- Drives a toy drone's rotor wheel from a small motor, 4.2 times slower.
- Datum: the free end of the motor's shaft, measured toward the motor.
- The shaft is 1.0 mm across, with a fine knurl over about 2 mm near its end. The motor's bearing boss starts at 3.4, and a cover lies 0.35 beyond the shaft's end.
- The wheel is acetal: 38 teeth, module 0.4, 20° pressure angle, profile shift -0.35. It lies from 0.3 to 2.1, and shifts along its axis by 0.1 toward the motor and 0.3 away. The axes are 9.45 apart.
- Torque is up to 1.8 mN m at the current limit, and speed about 33,000 rpm in hover and 40,000 rpm at full throttle.
- There is no lubrication after assembly, and some dust.
- 400,000 a year, pressed on from the shaft's end.

The ratio and wheel call for 9 teeth of module 0.4. So few teeth would be badly undercut, so I shift the profile out by 0.35, which matches the wheel's negative shift and thickens the roots. The teeth are also thinned by 0.03 mm for backlash.

I mould it in PA6. Nylon on acetal wears less than acetal on itself, and moulding suits teeth this small at 400,000 a year.

The tooth force is 1.8 mN m / 1.8 mm = 1 N. At a tooth's tip it bends a root 0.60 mm thick and 1.8 mm wide: 6 × 1 × 0.9 / (1.8 × 0.60²) = 8 MPa, which is modest for nylon.

The pinion is 2.7 mm long, more than the mesh needs, to grip the shaft better and to cover the wheel's float. Its 0.97 mm bore presses onto the knurl, with a cone at the motor end to start it straight.

The model, in build123d:

```python
"""Pinion."""

import math
from build123d import *

CUT = Mode.SUBTRACT
MODULE = 0.4
PINION_TEETH = 9
SHIFT = 0.35
PINION_WIDTH = 2.7
PINION_BORE = 0.97


def turned(at, *steps, mode=Mode.ADD, plane=Plane.XY):
    """Revolves steps (diameter, z) about the upright through at."""
    points = [(0, steps[0][1]), *((d / 2, z) for d, z in steps if d), (0, steps[-1][1])]
    place = plane.location * Pos(at[0], at[1])
    revolve(place * Face(Wire.make_polygon([(r, 0, z) for r, z in points])), Axis.Z.located(place), mode=mode)


def gear_face(teeth, shift, thinner):
    """An involute wheel with a tooth on +x, 20 degrees pressure angle."""
    pressure = math.radians(20)
    pitch = MODULE * teeth / 2
    base, root, tip = pitch * math.cos(pressure), pitch + MODULE * (shift - 1.25), pitch + MODULE * (shift + 1)
    involute = lambda r: math.tan(a := math.acos(min(base / r, 1))) - a
    half = lambda r: (MODULE * (math.pi / 2 + 2 * shift * math.tan(pressure)) - thinner) / (2 * pitch) + involute(pitch) - involute(r)
    spot = lambda r, angle: (r * math.cos(angle), r * math.sin(angle))
    radii, edges = (root, (max(root, base) + tip) / 2, tip), []
    for k in range(teeth):
        middle, step = math.tau * k / teeth, math.tau / teeth
        rising, falling = [spot(r, middle - half(r)) for r in radii], [spot(r, middle + half(r)) for r in radii[::-1]]
        edges += [Edge.make_three_point_arc(*rising), Edge.make_line(rising[-1], falling[0]),
                  Edge.make_three_point_arc(*falling), Edge.make_line(falling[-1], spot(root, middle + step - half(root)))]
    return Face(Wire(edges))


with BuildPart() as pinion:
    extrude(gear_face(PINION_TEETH, SHIFT, 0.03), PINION_WIDTH)
    turned((0, 0), (PINION_BORE, 0), (PINION_BORE, PINION_WIDTH - 0.3), (PINION_BORE + 0.3, PINION_WIDTH), mode=CUT)

result = pinion.part
```
